- What it does: covers the wiring and lift at the side of a contest robot, yet lets the crew see a loose wire. On the right side it also carries two stuck-on cards, 88 x 52 and 104 x 72 mm, one above the other.
- Datum: the lower of its two M3 screws; x forward, z up.
- It lies on two seats in one plane, tied together by an aluminium frame: a small block at the lower screw, and a deck rail with a screw at x -25, z 215 mm.
- Free room: x from -86 mm, where a range sensor looks out, to 63 mm, where a bracket begins; z from -19 to 260 mm.
- It may stand 3 mm proud of the seats, screw heads apart.
- Loads: its own weight and knocks from hands or other robots.
- Temperature: indoor, changing by perhaps 20 °C.
- Two a year.

Seeing in and surviving knocks together point to polycarbonate, which bends where acrylic cracks. A flat 2 mm sheet stays inside the 3 mm allowed, and the laser cuts outline and holes in one go. I accept a slightly browned edge.

The sheet is 123 mm wide and 229 mm high. That leaves 17 mm to the sensor at the rear and 9 mm to the bracket in front, and the two cards fit above each other. The upper rear corner is slanted, and all corners have a 1 mm radius.

Two screws hold it, 215 mm apart in height. Polycarbonate grows more than the aluminium behind it, by about 47 millionths per degree, so 20 °C shifts the holes by 215 x 47e-6 x 20 = 0.2 mm. Holes of 4 mm round the M3 screws allow that without stressing the plastic.

The model, in FreeCAD:

```python
"""Side sheet, drawn lying flat: x forward, y up (the brief's z), thickness along z.
The lower screw, the brief's datum, is at x 169, y 68."""

import FreeCAD as App
import Part
from FreeCAD import Vector

SHEET = 2
SIDE_SHEET_X, SIDE_SHEET_Z, SIDE_SHEET_SLANT = (100, 223), (62, 291), (13, 91)
SIDE_SHEET_SCREW = (144, 283)
LOOSE_HOLE = 4  # lets plastics move under an M3 screw
SILL_SENSOR_X = 169
SHEET_BLOCK_Z = 68

(rear, front), (low, high) = SIDE_SHEET_X, SIDE_SHEET_Z
outline = Part.makePolygon([
    Vector(rear, low, 0),
    Vector(front, low, 0),
    Vector(front, high, 0),
    Vector(rear + SIDE_SHEET_SLANT[0], high, 0),
    Vector(rear, high - SIDE_SHEET_SLANT[1], 0),
    Vector(rear, low, 0),
])
sheet = Part.Face(outline).extrude(Vector(0, 0, SHEET))
corners = [e for e in sheet.Edges if abs(e.CenterOfMass.z - SHEET / 2) < 0.01]
sheet = sheet.makeFillet(1, corners)
for x, y in (SIDE_SHEET_SCREW, (SILL_SENSOR_X, SHEET_BLOCK_Z)):
    sheet = sheet.cut(Part.makeCylinder(LOOSE_HOLE / 2, SHEET + 2, Vector(x, y, -1)))

result = sheet
Part.show(result)
```
